- Ties the upper and lower spar of a wing panel together near its root, where a joining tube loads them.
- Datum: x out from the panel's root face, y aft from the leading edge, z up from the underside.
- Spars: 10 mm wide, centred at y 71. The lower one's top is at z 3.4, the upper one's underside at z 27.4.
- Ribs: the root rib ends at x 3; the next begins at x 194.
- The joining tube's sleeve runs behind the spars; its front is at y 79.
- Foam core: fills the wing between the spars. The web is glued into a slot routed through it, 0.1 mm wider on each side, before the spars go on.
- Shear: up to about 50 N in the hardest pull-up.
- Sealed inside the wing, dry.
- Two per aircraft, 200 a year.

Spars and ribs fix the length at 191 mm and the height at 24 mm. What remains is the width and the material.

At 6 mm wide, the shear stress is 1.5 × 50 / (6 × 24) = 0.5 MPa, well within what spruce carries. The glue line to each spar sees 50 / 24 / 6 = 0.35 MPa. The width is therefore set by handling and gluing rather than by strength: the strip fits a slot that a 6 mm cutter can rout in the foam, leaves 2 mm of spar on each side to be glued to the foam, and stays 5 mm clear of the sleeve.

Spruce is light and glues well to wood. The strip is sawn to length from planed stock, with the grain along the span, and needs no further work.

The part in build123d (millimetres):

```python
"""Shear web. The origin is the middle of its underside, at x 98.5, y 71, z 3.4 from the panel's datum."""

from build123d import *

GLUE = 0.1  # bond line
PLY = 3
SKIN = 0.3
CORE_INSET = SKIN + GLUE
SPAR_DEPTH = 3
UPPER_SPAR_Z = 27.4
SLEEVE_RIB_X = 194
WEB_THICK = 6
WEB_HEIGHT = UPPER_SPAR_Z - CORE_INSET - SPAR_DEPTH
BOTTOM = (Align.CENTER, Align.CENTER, Align.MIN)

with BuildPart() as web:
    Box(SLEEVE_RIB_X - PLY, WEB_THICK, WEB_HEIGHT, align=BOTTOM)

result = web.part
```
